A handwheel on top of a tool grinder's lift turns a screw that raises the wheel head by 140 mm against 600 N, drag included, with at most 30 N at a grip on 52 mm radius, and the head must not sink when let go. Measured from the lower face of the lower thrust bearing, two 15 x 28 x 9 mm bearings with a 10 mm wall between them reach up to 28 mm, two M15x1 locknuts to 38 mm, and the handwheel's bush, with a 12 mm bore and a 4 mm key, from 39 to 71 mm under a washer and an M10 nut. Below, a fixed bronze nut 40 mm long has its top 5 mm under that face at the lowest position and 145 mm under it at the highest, and the screw must stop the travel at both; it works inside a column, is greased twice a year, and 300 are made a year.

The thread is Tr20x4. At a friction of 0.15 it needs 600 N x 9 mm x 0.228 = 1.23 N m, or 24 N at the grip, and it locks itself. A two-start thread of 8 mm lead would take about 32 N and might creep down.

The screw is turned from C45 in one piece with a 26 mm collar, 5 mm thick. The collar carries the lower bearing and meets the nut at the bottom of the travel. The top stop can't be solid, because the nut has to go on from that end. The tip, 185 mm below the bearing face, is therefore tapped M8 for a separate stop collar. A 60° cone in the same hole takes the lathe's tailstock.

Above the collar, the 15 mm journal runs on under the upper bearing before the locknut thread begins. The 12 mm seat ends 1 mm below the top of the handwheel's bush, so the nut clamps the bush and not the shaft's own shoulder.

The part in build123d (millimetres):

```python
"""Lift screw."""

from math import radians, tan
from build123d import *

UP = (0, 0, 1)
DOWN = (0, 0, -1)
RIGHT = (1, 0, 0)
BACK = (0, 1, 0)
ORIGIN = (0, 0, 0)
CUT, BASED = Mode.SUBTRACT, (Align.CENTER, Align.CENTER, Align.MIN)
SLIP = 0.03
PITCH = {2.5: 0.45, 3: 0.5, 4: 0.7, 5: 0.8, 6: 1, 8: 1.25, 10: 1.5, 12: 1.75, 14: 2, 16: 2}
TR_ANGLE, TR_ROOM, TR_PLAY = 30, 0.25, 0.15  # ISO 2904 trapezoidal thread: between the flanks, at the crests, along the axis
BUSH_L = 32
BUSH_BORE = 12
WHEEL_KEY = 4
WHEEL_KEY_FLOOR = 3.5
JOURNAL_D = 15
THRUST_H = 9
THRUST_WALL = 10
FEED_NUT_H = 5
COLLAR_H = 5
COLLAR_D = 26
FEED_NUT_Z = 2 * THRUST_H + THRUST_WALL
FEED_UNDERCUT = (FEED_NUT_Z - 0.5, FEED_NUT_Z + 1.5)  # the journal runs on under the outer thrust washer
SHOULDER_Z = FEED_NUT_Z + 2 * FEED_NUT_H + 1
LIFT_TRAVEL, LIFT_LEAD, LIFT_SCREW_D = (-90, 50), 4, 20
LIFT_NUT_L = 40
STOP_COLLAR_THREAD = 14
LIFT_CENTRE_D = 10
LIFT_THREAD_L = LIFT_TRAVEL[1] - LIFT_TRAVEL[0] + LIFT_NUT_L


def facing(at, way=UP, turn=0):
    """A place whose z axis points the given way."""
    return Plane(at, x_dir=BACK if way[0] else RIGHT, z_dir=way).location * Rot(0, 0, turn)


def outline(points):
    """A closed sketch through (u, v), or (u, v, corner radius)."""
    with BuildSketch() as sketch:
        with BuildLine():
            Polyline(*[point[:2] for point in points], close=True)
        make_face()
        for u, v, radius in (point for point in points if len(point) == 3):
            fillet(sketch.vertices().sort_by_distance((u, v, 0))[0], radius)
    return sketch.sketch


def lathe(points, edge=0.0, at=Location(), mode=Mode.ADD):
    """Revolves an anticlockwise (r, z) outline; edge chamfers its square outer corners."""
    profile = []
    for before, point, after in zip([points[-1], *points], points, [*points[1:], points[0]]):
        here = Vector(point[:2])
        a, b = here - Vector(before[:2]), Vector(after[:2]) - here
        square = a.normalized().cross(b.normalized()).Z > 0.99
        if edge and square and len(point) == 2 and point[0] and min(a.length, b.length) > 2 * edge:
            profile += [tuple(here - a.normalized() * edge)[:2], tuple(here + b.normalized() * edge)[:2]]
        else:
            profile.append(point)
    revolve(at * (Plane.XZ * outline(profile)), Axis.Z.located(at), mode=mode)


def steps(start, *lands, bore=0):
    """The outline of a stepped shaft from z = start; each land is (diameter, z of its end)."""
    points, z = [(bore / 2, start)], start
    for d, end in lands:
        points += [(d / 2, z), (d / 2, end)]
        z = end
    return [*points, (bore / 2, z)]


def bosses(d, length, places=(ORIGIN,), way=UP, mode=Mode.ADD):
    with Locations(*[place if isinstance(place, Location) else facing(place, way) for place in places]):
        Cylinder(d / 2, length, align=BASED, mode=mode)


def holes(d, depth, places=(ORIGIN,), way=DOWN):
    bosses(d, depth, places, way, CUT)


def tapped(d, depth, places=(ORIGIN,), way=DOWN):
    """Blind threads, drilled three pitches deeper."""
    holes(d, depth, places, way)
    holes(round(d - PITCH[d], 1), depth + 3 * PITCH[d], places, way)


def slot(length, width, depth, at, mode=CUT):
    """A round-ended slot along the place's x axis, deep along its z axis."""
    with BuildSketch(Plane(at)) as sketch:
        SlotOverall(length, width)
    extrude(sketch.sketch, depth, mode=mode)


def tr_root(d, lead, inside=False):
    """The diameter and the width of a trapezoidal groove's floor."""
    depth = lead / 4 + TR_ROOM
    width = lead / 2 - 2 * depth * tan(radians(TR_ANGLE / 2))
    return (d + 2 * TR_ROOM, round(width, 2)) if inside else (d - lead - 2 * TR_ROOM, round(width + TR_PLAY, 2))


def tr_thread(d, lead, ends, inside=False, screw=Location()):
    """Cuts a right-hand trapezoidal thread between two heights of the screw's place."""
    root_d, width = tr_root(d, lead, inside)
    root, mouth = root_d / 2, (d - lead) / 2 - 0.2 if inside else d / 2 + 0.2
    flare = width / 2 + abs(mouth - root) * tan(radians(TR_ANGLE / 2))
    section = Plane.XZ * outline([(root, -width / 2), (mouth, -flare), (mouth, flare), (root, width / 2)])
    turn = Solid.sweep(section.face(), Edge.make_helix(lead, lead, root), is_frenet=True)
    with Locations(*[screw * Pos(0, 0, (k + inside / 2) * lead) for k in range(round(ends[0] / lead) - 2, round(ends[1] / lead) + 1)]):
        add(turn, mode=CUT)


def wheel_end(shoulder):
    """The lands that carry a handwheel: a keyed 12 seat, a relief and M10."""
    return (BUSH_BORE - SLIP, shoulder + BUSH_L - 1), (7.8, shoulder + BUSH_L + 2), (10, shoulder + BUSH_L + 12)


def wheel_keyway(shoulder):
    slot(20, WHEEL_KEY, 3, Plane((WHEEL_KEY_FLOOR, 0, shoulder + BUSH_L / 2), x_dir=UP, z_dir=RIGHT).location)  # DIN 6885, 4 x 4


def feed_screw_blank(d, lead, length):
    tip, relief = -COLLAR_H - length, d - lead - 1
    lands = steps(tip + lead / 2 + 0.5, (d, -COLLAR_H - 3 * lead), (relief, -COLLAR_H), (COLLAR_D, 0), (JOURNAL_D - SLIP, FEED_UNDERCUT[0]),
                  (13.4, FEED_UNDERCUT[1]), (JOURNAL_D, SHOULDER_Z), *wheel_end(SHOULDER_Z))
    with BuildPart() as blank:
        lathe([(0, tip), (relief / 2, tip), *lands[1:]], 0.5)
    return blank.part


def feed_screw(d, lead, length):
    with BuildPart() as screw:
        add(feed_screw_blank(d, lead, length))
        wheel_keyway(SHOULDER_Z)
        tr_thread(d, lead, (-COLLAR_H - length, -COLLAR_H - 3 * lead))
    return screw.part


tip = -COLLAR_H - LIFT_THREAD_L
with BuildPart() as screw:
    add(feed_screw(LIFT_SCREW_D, LIFT_LEAD, LIFT_THREAD_L))
    tapped(8, STOP_COLLAR_THREAD, [(0, 0, tip)], UP)
    with Locations(facing((0, 0, tip), DOWN)):
        CounterSinkHole(4, LIFT_CENTRE_D / 2, STOP_COLLAR_THREAD, 60)  # 60 degree centre for the tailstock, 10 across

result = screw.part
```
